This is the body of a planter that locks onto a robot. Datum: the seat's face and axis, rear at 90°, in mm.

- Seat: flat to r 56. Mouth 100.6 across, lip 4 thick, groove beneath to r 53.4 and 8.3 down. Notches 28° wide end at 120°, 230° and 355°; the unit drops in and turns 20° anticlockwise, seen from above.
- Lock: a 7.7 mm bolt at r 46.5, 90°, rises to −5.5 and takes 108 N sideways.
- Robot's neck: at −0.8; a foam ring, r 57 to 59.6, 4 thick, seals it.
- Circuit board: 80 across, top at −4.4, three holes on a 68 circle. Two leads go up to the rim.
- Liner: 53 deep, 120 to 160 across, flange r 84; lifted out by hand.
- Lid: 205 across, 2 thick, with a hoop hanging 3 inside. Its contact, 14 × 7 × 4, is at r 94, 90°; a 10 mm cable seal at r 91, 70°. The lid's foot stands astride the contact, with a slot 21.6 wide that reaches 7.5 above the rim.

It carries 25 N. Spilled water, 100 ml, must not reach the board. 50 a year.

Water decides the shape. The bowl is a closed basin round a roofed chamber for the board, and the leads climb from it in a walled duct. No simple mould releases that, so at 50 a year it is sintered in PA12. Paint seals the surface.

Below, a spigot 100 across and 8 long enters the seat. Three hooks reach 3 mm out, and their ramps draw the bowl down; ribs beside them end the turn. The unequal angles allow one position only. A notch 8.6 wide and 3 deep takes the bolt. A groove 1.8 deep leaves the foam 2.6 mm, so it seals while the weight stays on the seat.

The wall is 2.5 thick and opens to 205 at the rim. A collar holds the liner's flange. Outside it a gutter, 4 deep, catches drips from the lid's hoop. Two scallops, 30 wide, give fingers a hold on the liner and drain the gutter into the basin. Lid contact and cable seal stand on pedestals 6 mm above the rim, higher than water can rise.

CAD program (build123d, mm):

```python
"""Bowl. z = 0 is the floor that the robot stands on, 193 below the seat's face; the rear is at +y."""

import math
from build123d import *

SEAT_Z = 193  # the top seat, on which a service unit stands
NECK_R = 60.5
BOND = 0.1
PCB = 1.6
LIP_T = 4
SPIGOT_D = 100
SPIGOT_BORE = 86
SPIGOT_L = 8
LUG_OUT = 3
LUG_PLAY = 0.4
LUG_ANGLES = (120, 230, 355)
RIB_ARC = 8
HOOK_ARC = 19
HOOK_RAMP = (6, 1.2)
NOTCH_R = 1.6
BOLT_Y = 46.5
BOLT_D = 8
BOLT_BITE = 2.5
BOLT_PLAY = 0.3
UNIT_BOARD_Z = 187
UNIT_BOARD_CIRCLE = 68
GLOBE_R = 102.5
RIM_Z = 259
BOWL_KNEE, BOWL_BELLY_Z, BOWL_BELLY_R, BOWL_WALL = (89, 220.5), 252, 45, 2.5
BOWL_MOUTH_R, BOWL_COLLAR_R, BOWL_FLOOR, GUTTER = 81, 85, 3.5, 4  # a gutter runs between the liner's collar and the rim
GASKET_R = (57, 59.6)
GASKET_GROOVE = 1.8
ROOF_Z, ROOF_T = 203.5, 1.5  # the bowl is a closed basin round the spigot's chamber
CONDUIT, CONDUIT_H, CONDUIT_R, CONDUIT_WALL = (62, 101), 6.5, 85.5, 2  # leads and their plugs pass from the chamber to the deck in a closed duct
SCALLOP_W, SCALLOP_R = 30, 97.5  # two finger scallops under the liner's flange, which also drain the gutter into the basin
DOME_T = 2
PEDESTAL_Y, PEDESTAL, GLAND_AT, GLAND_D = 94, (20, 10, 6), (91, 70), 10  # the lid's contact and the cable seal stand higher than water can
LID_LANDS = (14, 7, 4)
TAP_PILOT = {2.2: 1.8, 2.9: 2.4}
UP, DOWN = (Align.CENTER, Align.CENTER, Align.MIN), (Align.CENTER, Align.CENTER, Align.MAX)
CUT, KEEP = Mode.SUBTRACT, Mode.INTERSECT


def polar(r, angle):
    return r * math.cos(math.radians(angle)), r * math.sin(math.radians(angle))


def circle_of(d, count, first):
    return [polar(d / 2, first + 360 * k / count) for k in range(count)]


UNIT_BOARD_HOLES = circle_of(UNIT_BOARD_CIRCLE, 3, 90)


def section(*points):
    """A half section of (radius, height) points, to revolve about z."""
    with BuildSketch(Plane.XZ) as half:
        Polygon(*points, align=None)
    return half.sketch


def sector(inner, outer, start, end):
    """A part of a ring about z, between two angles."""
    with BuildSketch() as piece:
        Circle(outer)
        Circle(inner, mode=CUT)
        Polygon((0, 0), polar(2 * outer, start), polar(2 * outer, end), align=None, mode=KEEP)
    return piece.sketch


def holes(places, d):
    with BuildSketch() as pattern:
        with Locations(*places):
            Circle(d / 2)
    return pattern.sketch


def bayonet_lug():
    """A rib that ends at angle 0, and ahead of it a hook whose ramp draws the unit down. z = 0 is the spigot's end."""
    root, reach, high, (run, rise) = SPIGOT_D / 2 - 4, SPIGOT_D / 2 + LUG_OUT, SPIGOT_L - LIP_T - LUG_PLAY, HOOK_RAMP
    with BuildPart() as lug:
        extrude(sector(root, reach, -RIB_ARC / 2, HOOK_ARC), high, dir=(0, 0, 1))
        with Locations(Rot(0, 0, HOOK_ARC) * Pos(reach, 0, high - rise) * Rot(-math.degrees(math.atan(rise / run)), 0, 0)):
            Box(4 * run, 3 * run, high, align=UP, mode=CUT)
        with BuildSketch() as rib:
            add(sector(root, reach, -RIB_ARC, 0))
            fillet(rib.vertices(), NOTCH_R)
        extrude(amount=SPIGOT_L)
    return lug.part


def conduit(grow, play):
    """The duct along the inside of the bowl, from the spigot's chamber to the deck: its room, or with its walls."""
    high, start, slope = CONDUIT_H + grow, (NECK_R, SEAT_Z + BOWL_FLOOR), math.atan2(BOWL_KNEE[1] - SEAT_Z, BOWL_KNEE[0] - NECK_R)
    bend, r = (start[0] - high * math.tan(slope / 2), start[1] + high), CONDUIT_R - grow
    with BuildPart() as duct:
        with BuildSketch(Plane.XZ.rotated((0, 0, CONDUIT[0] - play))):
            Polygon((SPIGOT_BORE / 2 - 1 + grow, start[1]), (GLOBE_R, start[1]), (GLOBE_R, RIM_Z), (r, RIM_Z), (r, bend[1] + (r - bend[0]) * math.tan(slope)), bend,
                    (SPIGOT_BORE / 2 - 1 + grow, bend[1]), align=None)
            add(bowl_inside(), mode=KEEP)
        revolve(axis=Axis.Z, revolution_arc=CONDUIT[1] - CONDUIT[0] + 2 * play)
    return duct.part


def bowl_inside():
    """A half section of the room inside the bowl's wall."""
    w, floor, under = BOWL_WALL, SEAT_Z + BOWL_FLOOR, RIM_Z - GUTTER - BOWL_WALL
    knee = (BOWL_KNEE[0] - 0.7 * w, BOWL_KNEE[1] + 0.7 * w)
    with BuildSketch() as half:
        with BuildLine():
            Polyline(knee, (NECK_R, floor), (0, floor), (0, under), (GLOBE_R - w, under), (GLOBE_R - w, BOWL_BELLY_Z))
            RadiusArc((GLOBE_R - w, BOWL_BELLY_Z), knee, BOWL_BELLY_R - w)
        make_face()
    return half.sketch


w, spigot, bore, low = BOWL_WALL, SPIGOT_D / 2, SPIGOT_BORE / 2, SEAT_Z - SPIGOT_L
rim, gutter, (inner, outer) = GLOBE_R - DOME_T, RIM_Z - GUTTER, GASKET_R
with BuildPart() as bowl:
    with BuildSketch(Plane.XZ):
        with BuildLine():
            Polyline((bore, SEAT_Z + w), (bore, low), (spigot - 0.6, low), (spigot, low + 0.6), (spigot, SEAT_Z), (NECK_R, SEAT_Z), BOWL_KNEE)
            RadiusArc(BOWL_KNEE, (GLOBE_R, BOWL_BELLY_Z), -BOWL_BELLY_R)
            Polyline((GLOBE_R, BOWL_BELLY_Z), (GLOBE_R, RIM_Z), (rim, RIM_Z), (rim, gutter), (BOWL_COLLAR_R, gutter), (BOWL_COLLAR_R, RIM_Z),
                     (BOWL_MOUTH_R, RIM_Z), (BOWL_MOUTH_R, gutter - w), (bore, gutter - w), (bore, SEAT_Z + w))
        make_face()
        add(bowl_inside(), mode=CUT)
        with Locations(((inner + outer) / 2, SEAT_Z)):
            Rectangle(outer - inner + 2 * BOND, 2 * GASKET_GROOVE, mode=CUT)  # groove for the gasket
    revolve(axis=Axis.Z)
    # bayonet lugs and the notch for the latch's bolt
    with Locations(*[Pos(0, 0, low) * Rot(0, 0, a) for a in LUG_ANGLES]):
        add(bayonet_lug())
    with Locations((0, BOLT_Y, low)):
        Box(BOLT_D + 2 * BOLT_PLAY, 2 * BOLT_D, BOLT_BITE + 0.5, align=UP, mode=CUT)
    # the spigot's chamber is roofed, and open only below and to the duct
    revolve(section((bore, SEAT_Z), (bore + w, SEAT_Z), (bore + w, ROOF_Z + ROOF_T), (0, ROOF_Z + ROOF_T), (0, ROOF_Z), (bore, ROOF_Z)), Axis.Z)
    add(conduit(CONDUIT_WALL, 2.5))
    add(conduit(0, 0), mode=CUT)
    # arms for the board
    with BuildSketch(Plane.XY.offset(UNIT_BOARD_Z + PCB)):
        for x, y in UNIT_BOARD_HOLES:
            SlotCenterPoint((x * 1.17, y * 1.17), (x, y), 6)
        add(holes(UNIT_BOARD_HOLES, TAP_PILOT[2.2]), mode=CUT)
    extrude(amount=6)
    with BuildSketch(Plane.XY.offset(RIM_Z)):
        SlotOverall(2 * SCALLOP_R, SCALLOP_W)
    extrude(amount=-GUTTER - w, mode=CUT)
    # pedestals: one for the lid's contact, which also keys the lid's foot, and one for the cable seal
    high = PEDESTAL[2] + GUTTER
    with Locations((0, PEDESTAL_Y, gutter + high)):
        Box(*PEDESTAL[:2], high, align=DOWN)
        Box(LID_LANDS[0] + 2 * BOND, LID_LANDS[1] + 2 * BOND, LID_LANDS[2], align=DOWN, mode=CUT)
        Box(LID_LANDS[0] - 4, LID_LANDS[1], high + w, align=DOWN, mode=CUT)
    with Locations((*polar(*GLAND_AT), gutter + high)):
        Cylinder(GLAND_D / 2 + 1.5, high, align=DOWN)
        Hole(GLAND_D / 2 + BOND / 2, high + w)

result = bowl.part
```
